- When the operator turns a hand crank, this link pushes up a sprung lever and so lifts a pinch roller off the tape.
- Places are (x, z) in mm from the pin wheel's axis, seen from the front, with the roller down.
- Crank pin: 5 mm, at (25.6, -25.2). It swings 85° anticlockwise on an 18 mm radius about (14, -39).
- Lever pin: 5 mm, at (-31, 50). It rises about 15 mm.
- Both pins stand out of one plane and leave 6 mm of length for the link.
- In the link's plane lie the wheel's hub, 24 mm across at (0, 0), a spring post's head, 9 mm at (-14, 12), the crank's stop pin, 6 mm at (-4.4, -34.8), and a 12 mm sleeve at (14, -39).
- The lever's spring loads the link in compression, with an estimated 40 N at most.
- Needed: 150 a year, for a dry room.

A straight link would pass 5 mm from the wheel's axis, right through its hub. So this one is an L: a nearly level arm under the hub and an upright arm beside it, with the knee at (-31, -26).

It is flat, so I laser-cut it from 4 mm 304 sheet and ream the two 5 mm eyes. It needs no coating. At 4 mm it has room to turn freely on the 6 mm of pin.

The arms are 10 mm wide. With the roller down, the level arm then passes 8.5 mm below the hub and about 1 mm above the stop pin, so a much wider arm would hit the stop.

The price of the L is bending, because the knee stands 46 mm off the line between the pins. At 40 N that gives 40 x 46 / 67 = 27 MPa, which is low for 304. A 5 mm radius in the inner corner keeps the stress from peaking there.

The model, in build123d:

```python
"""Release link."""

import math
from build123d import *

BACK = (0, 1, 0)
CUT = Mode.SUBTRACT
LEVER_T = 4
LEVER_W = 14
RELEASE = (14, -39)
PIN_D = 5
TAIL = (-31, 50)
CRANK_L = 18
CRANK_ANGLE = 50
CRANK_PIN = tuple(Vector(RELEASE) + Vector(CRANK_L, 0).rotate(Axis.Z, CRANK_ANGLE))[:2]
LINK_W, LINK_KNEE = 10, (TAIL[0], -26)  # the link bends round the pin wheel's hub


def bar(a, b, width, mode=Mode.ADD):
    """A round-ended bar in a sketch, from centre a to centre b."""
    with Locations(((a[0] + b[0]) / 2, (a[1] + b[1]) / 2)):
        SlotCenterToCenter(math.dist(a, b), width, rotation=math.degrees(math.atan2(b[1] - a[1], b[0] - a[0])), mode=mode)


def lever(*eyes, width=LEVER_W):
    """A flat lever through eyes (centre, hole), its front face on y = 0; an eye without a hole is a knee."""
    with BuildSketch(Plane.XZ, mode=Mode.PRIVATE) as outline:
        for (a, _), (b, _) in zip(eyes, eyes[1:]):
            bar(a, b, width)
        for centre, d in eyes:
            if d:
                with Locations(centre):
                    Circle(d / 2, mode=CUT)
    extrude(outline.sketch, LEVER_T, dir=BACK)


with BuildPart() as piece:
    lever((CRANK_PIN, PIN_D), (LINK_KNEE, 0), (TAIL, PIN_D), width=LINK_W)
    fillet(piece.edges().filter_by(Axis.Y).sort_by_distance((LINK_KNEE[0] + LINK_W, 0, LINK_KNEE[1] + LINK_W))[0], LINK_W / 2)

result = piece.part
```
